A cycloid reducer at the foot of a robot arm needs its fixed output member, which holds one end of three crankshafts and bears 1,130 N m at peak. Measured from its output face, it mates with a 156 mm pilot rim 3 mm high and nine M10 screws on a 126 mm circle, a lip seal on a 156 mm land, and a main bearing of 150 mm bore between 11 and 24 mm. The screws stand in threes, 18 degrees apart, midway between the cranks. Seen from the discs, with a crank on +x, a 6 mm dowel to the base stands on the screws' circle at 28 degrees, and old grease leaves into the base through a 6 mm drain at x -5, y 63 mm, with an O-ring round its mouth. The cranks stand on a 108 mm circle, each in a taper bearing 35 mm across and 11.75 mm deep under a 1 mm washer that ends at 24 mm. Two discs orbit by 1 mm between 24 and 45 mm and can have openings between the cranks; a matching bearing plate for the cranks' other ends must be held rigidly at 45 mm, and a 42 mm cable tube, with a 48 mm collar 3 mm thick at the output face, is pressed through the centre. The shop builds 400 of these reducers a year.

The bearing plate has to be tied to this piece through the moving discs, and there is room only between the cranks. So a turned C45 blank is milled down to three posts, 21 mm high, that stand in the discs' openings.

Each post has two M8 threads as far out as it allows and a 6 mm dowel hole. The screws clamp and the dowels fix the position, because crank seats out of line would load the discs unevenly. The dowel holes are reamed, and the crank and main bearing seats ground, with the plate in place; the two then stay a pair.

The crank seats are 12.75 mm deep, for bearing and washer, and leave 9.75 mm of steel under the relief in their floors. At the output face 1,130 / 0.063 / 9 gives 2.0 kN per M10 screw. A 49 mm recess, 3 mm deep, takes the cable tube's collar.

The part in FreeCAD (millimetres):

```python
"""J1 carrier."""

import math
import FreeCAD as App
import Part
from FreeCAD import Vector

DOWN = App.Placement(Vector(), App.Rotation(Vector(1, 0, 0), 180))
PITCH = {3: 0.5, 4: 0.7, 5: 0.8, 6: 1, 8: 1.25, 10: 1.5, 12: 1.75}
CLEAR = {3: 3.4, 4: 4.5, 5: 5.5, 6: 6.6, 8: 9, 10: 11}
DOWEL_D, DOWEL_LENGTH = 6, 16
WIDE_PLAY = 0.14
TIGHT = 0.02

BOLT = 8
BEARING_BORE = 150
HUB = 156  # the carrier's seal land and pilot
BORE = 42
MODULE = 1.5
SUN = 42
PLANET = 30
POST = (42, 58, 19, 9)  # dowel's distance from the axis, screws' distance along the post's middle line, half the screws' spacing, corner radius
OUT_CIRCLE = 126
OUT_BOLT = 10
OUT_STEP = 18  # degrees within a group of three
CUP = 35  # outside of the crankshafts' taper roller bearings
CRANK_CIRCLE = MODULE * (SUN + PLANET)

NOSE_Z = 4
LAND_Z0 = 24
LAND_Z1 = 45
MAIN_W = 13
TAPER_W = 11.75
THRUST_T = 1
J1_DRAIN = Vector(-5, 63, 0)
DRAIN_D = 6


def polar(r, degrees, z=0):
    return Vector(r * math.cos(math.radians(degrees)), r * math.sin(math.radians(degrees)), z)


def at(point):
    return App.Placement(point, App.Rotation())


def belt_outline(circles):
    """The outline that a belt would take round circles (x, y, radius), anticlockwise."""
    circles, runs = [(Vector(x, y, 0), r) for x, y, r in circles], []
    leaves = [
        math.degrees(math.atan2((q - p).y, (q - p).x) - math.acos((r - s) / (q - p).Length))
        for (p, r), (q, s) in zip(circles, circles[1:] + circles[:1])
    ]
    for k, (centre, r) in enumerate(circles):
        sweep = (leaves[k] - leaves[k - 1]) % 360
        runs.append([centre + polar(r, leaves[k - 1] + sweep * f) for f in (0, 0.5, 1)])
    edges = []
    for run, following in zip(runs, runs[1:] + runs[:1]):
        edges += [Part.Arc(*run).toShape(), Part.makeLine(run[-1], following[0])]
    return Part.Face(Part.Wire(edges))


def half_section(profile):
    """The corners (radius, z) of a profile of (diameter, z) or (diameter, z, chamfer)."""
    points, corners = [Vector(p[0] / 2, 0, p[1]) for p in profile], []
    for k, (point, p) in enumerate(zip(points, profile)):
        if len(p) == 3:
            for other in (points[k - 1], points[(k + 1) % len(points)]):
                way = other - point
                corners.append(point + way * (p[2] / way.Length))
        else:
            corners.append(point)
    return corners


def turned(profile):
    corners = half_section(profile)
    face = Part.Face(Part.makePolygon(corners + corners[:1]))
    return face.revolve(Vector(0, 0, 0), Vector(0, 0, 1), 360)


def ring(circle, count, start=0, z=0):
    return [at(polar(circle / 2, start + 360 * k / count, z)) for k in range(count)]


def drill(d, depth, pitch=0, drilled=0):
    """The room that a drilled hole leaves; it ends in a point of 140 degrees."""
    core, bottom = d - pitch, drilled or depth
    profile = [(0, 0), (d, 0), (d, -depth)]
    if pitch:
        profile.append((core, -depth))
    if bottom > depth:
        profile.append((core, -bottom))
    profile.append((0, -bottom - core / 2 * math.tan(math.radians(20))))
    return turned(profile)


def tap(d, depth):
    pitch = PITCH[d]
    return drill(d, depth, pitch, depth + 3 * pitch)


def ream(d, depth, spare=1):
    return drill(d, depth, 0.2, depth + spare)


LEAD_IN = 0.5


def seat(d, depth):
    """A bored fit with a lead-in."""
    return turned([(0, 0), (d + 2 * LEAD_IN, 0), (d, -LEAD_IN), (d, -depth), (0, -depth)])


def recess(d, depth):
    return Part.makeCylinder(d / 2, depth, Vector(0, 0, -depth))


def output_bolts():
    """Three groups of three, between the crankshafts."""
    return [DOWN * at(polar(OUT_CIRCLE / 2, group + k * OUT_STEP)) for group in (60, 180, 300) for k in (-1, 0, 1)]


MAIN_Z0 = LAND_Z0 - MAIN_W
CUP_SEAT = THRUST_T + TAPER_W


def posts():
    dowel, radius, spread, corner = POST
    outline = belt_outline([(dowel, 0, corner), (radius, -spread, corner), (radius, spread, corner)])
    post = outline.extrude(Vector(0, 0, LAND_Z1 - LAND_Z0)).translated(Vector(0, 0, LAND_Z0))
    return [post.rotated(Vector(0, 0, 0), Vector(0, 0, 1), angle) for angle in (60, 180, 300)]


def post_screws():
    return [
        App.Placement(Vector(0, 0, LAND_Z1), App.Rotation(Vector(0, 0, 1), angle)) * at(Vector(POST[1], way * POST[2], 0))
        for angle in (60, 180, 300)
        for way in (-1, 1)
    ]


def carrier_profile():
    bearing_seat = BEARING_BORE + TIGHT
    return [
        (HUB - WIDE_PLAY, 0, 0.5),
        (HUB - WIDE_PLAY, 3),
        (HUB, NOSE_Z),
        (HUB, MAIN_Z0),
        (bearing_seat, MAIN_Z0),
        (bearing_seat, LAND_Z0, 0.4),
        (BORE, LAND_Z0),
        (BORE, 3),
        (BORE + 7, 3),
        (BORE + 7, 0, 0.5),
    ]


def carrier_cuts():
    """Pairs of a tool and its places; it goes down from each of them."""
    return [
        # fixture holes, through the posts; the bearing plate shuts them
        (drill(CLEAR[5], LAND_Z1 + 1), ring(102, 3, 60, LAND_Z1)),
        # output threads
        (tap(OUT_BOLT, 15), output_bolts()),
        # output dowel hole
        (ream(DOWEL_D, DOWEL_LENGTH / 2), [at(polar(OUT_CIRCLE / 2, 46 - OUT_STEP)) * DOWN]),
        # grease drain
        (drill(DRAIN_D, LAND_Z0 + 1), [at(J1_DRAIN) * DOWN]),
        # crank bearing seats
        (seat(CUP - TIGHT, CUP_SEAT), ring(CRANK_CIRCLE, 3, 0, LAND_Z0)),
        # bearing reliefs
        (recess(CUP - 7, 1.5), ring(CRANK_CIRCLE, 3, 0, LAND_Z0 - CUP_SEAT)),
        # post threads
        (tap(BOLT, 15), post_screws()),
        # post dowel holes: a bottoming reamer, through the bearing plate
        (ream(DOWEL_D, DOWEL_LENGTH / 2, spare=0), ring(2 * POST[0], 3, 60, LAND_Z1)),
    ]


carrier = turned(carrier_profile()).multiFuse(posts()).removeSplitter()
for tool, places in carrier_cuts():
    carrier = carrier.cut([tool.transformed(place.toMatrix()) for place in places])

result = carrier
Part.show(result)
```
